This is the bottom of a box beam, 11,370 mm long and 710 deep with a 50 mm roof, that slides out of a chassis and carries a crane. Measure x from the beam's mouth and y from its centre. Its webs' outer faces lie at y = ±400, and side guides 872 mm apart steer the floor's edges. Pads rub on its underside between y = ±260 and ±410. Bolted below are a toothed rack (M16 pairs at y = ±74, every 460 mm from x = 5800 to 10,400) and two end stops (three M24 each, 80 mm apart, about x = 5450 and 10,750, y = −120). Roller shoes inside need M20 pegs at x = 380 and 580, y = ±320. Hoses pass up between x = 6940 and 7340, beside the rack. The bending moment reaches 3.4 MNm. Four are needed yearly, for wet, gritty sites.

The floor is the compression flange of a cantilever and also its sliding face, so I keep it one unspliced plate: S355, 11,370 × 870 × 40, profile-cut.

With the webs ignored, the moment gives 3400 kNm / 0.665 m = 5.1 MN. At the hose opening, which has two M16 holes beside it, 730 × 40 mm is left, and the stress is 175 MPa.

The 870 width leaves about 1 mm to each side guide, because a beam this long runs as it comes from welding. It also leaves 35 mm outside each web for the weld.

The opening is 400 × 108 mm with 40 mm corners. It lies between y = 92 and 200, clear of the rack's bolts and of the strips where the pads rub.

Rack, stops and pegs all get tapped holes, so their screws go in from below without nuts inside the closed box. The plate's edges and the opening's are ground to a 0.5 mm chamfer, since hands and hoses meet them.

The part in CadQuery (millimetres):

```python
"""Beam floor. Here x counts from a point 1480 mm ahead of the beam's mouth, so take off 1480 for x from the mouth."""

import cadquery as cq

EDGE_BREAK = 0.5  # ground off the long cut edges that a hand meets
PINION_X = 11480
RACK_BOLTS = [(PINION_X + x, y) for x in range(-4200, 500, 460) for y in (-74, 74)]
TRAVEL_IN, TRAVEL_OUT = 4200, 400
STAND_Y = -120
STAND_HALF = 230
STOP_LENGTH = 240
STOP_BOLT_X = (-80, 0, 80)
STOP_X = (PINION_X - STAND_HALF - TRAVEL_IN - STOP_LENGTH / 2, PINION_X + STAND_HALF + TRAVEL_OUT + STOP_LENGTH / 2)
MOUTH_X = 1480
BEAM_END = 12850
BEAM_FLOOR = (870, 40)
HOSE_ENTRY_X = 8620
SHOE_X = 1960
SHOE_Y = 320
SHOE_PEGS = (-100, 100)
PEG_D = 20


def break_edges(plate):
    """Chamfers a plate's outline and its windows, on both faces."""
    return plate.faces("<Z or >Z").edges().chamfer(EDGE_BREAK)


def make_beam_floor():
    window = (
        cq.Workplane("XY")
        .center(HOSE_ENTRY_X, (92 + 200) / 2)
        .rect(400, 200 - 92)
        .extrude(BEAM_FLOOR[1], both=True)
        .edges("|Z")
        .fillet(40)
    )
    plate = (
        cq.Workplane("XY")
        .box(BEAM_END - MOUTH_X, *BEAM_FLOOR)
        .translate(((MOUTH_X + BEAM_END) / 2, 0, 0))
        .cut(window)  # way for hoses and cable
    )
    return (
        break_edges(plate)
        .faces(">Z")
        .workplane(origin=(0, 0, 0))
        .pushPoints(RACK_BOLTS)
        .hole(16)
        .pushPoints([(at + x, STAND_Y) for at in STOP_X for x in STOP_BOLT_X])
        .hole(24)
        .pushPoints([(SHOE_X + x, y) for x in SHOE_PEGS for y in (-SHOE_Y, SHOE_Y)])
        .hole(PEG_D)
    )


result = make_beam_floor()
```
